Two red lights on the nose tell a child which way the toy quadcopter points. Design the window in front of each lamp.

Take the outer face of the nose wall as zero, with the axis pointing forward. The wall is 0.9 mm thick. Its hole is 5.3 mm wide, round at the top and open downward inside the nose. In front of the wall lies a scoop with a round floor, 6.1 mm across on the same axis, open upward and forward.

The lamp is a red 3 mm LED on the same axis. Its tip stands 2.8 mm behind zero and must not be touched. The window goes in from the front and has to stay there through 1 m falls and knocks against walls. It should glow to the sides as well as ahead. We need 200,000 a year.

The window takes knocks on the nose, so it is polycarbonate, clear red and tough, injection moulded.

Its shape is a thimble. A 6 mm head seats on the wall's face and ends in a dome of 3 mm radius, which stands 3.9 mm proud and can be seen from the side. A 5.2 mm stem passes through the hole with little play, and glue holds it there and under the head. At 2.5 mm long it stops 0.3 mm short of the lamp. Its end is tapered to find the hole.

A blind bore of about 3.1 mm runs from the lamp's side into the head and ends in a round. It keeps the wall near 1 mm in the stem and 1.5 mm in the dome; a solid head would sink as it cools. The bore is as wide as the lamp, so the light enters close to the dome.

The model, in FreeCAD:

```python
"""Eye lens."""

import math

import FreeCAD as App
import Part
from FreeCAD import Vector

EYE_D = 6
LENS_RIM = 0.9
LENS_STEM_D, LENS_STEM, LENS_BORE = 5.2, 2.5, 3
LEAD_IN = 0.3                      # length of the taper at the stem's end

r, stem, bore = EYE_D / 2, LENS_STEM_D / 2, LENS_BORE / 2 + 0.03
c45 = math.sqrt(0.5)

outline = Part.makePolygon([
    Vector(r, 0, LENS_RIM),
    Vector(r, 0, 0),
    Vector(stem, 0, 0),
    Vector(stem - 0.03, 0, LEAD_IN - LENS_STEM),
    Vector(stem - 0.2, 0, -LENS_STEM),
    Vector(bore + 0.06, 0, -LENS_STEM),
    Vector(bore, 0, LENS_RIM),
])
inner_dome = Part.Arc(
    Vector(bore, 0, LENS_RIM),
    Vector(bore * c45, 0, LENS_RIM + bore * c45),
    Vector(0, 0, LENS_RIM + bore),
).toShape()
axis_line = Part.LineSegment(
    Vector(0, 0, LENS_RIM + bore), Vector(0, 0, LENS_RIM + r)
).toShape()
outer_dome = Part.Arc(
    Vector(0, 0, LENS_RIM + r),
    Vector(r * c45, 0, LENS_RIM + r * c45),
    Vector(r, 0, LENS_RIM),
).toShape()

profile = Part.Face(Part.Wire(outline.Edges + [inner_dome, axis_line, outer_dome]))
lens = profile.revolve(Vector(0, 0, 0), Vector(0, 0, 1), 360)

result = lens
Part.show(result)
```
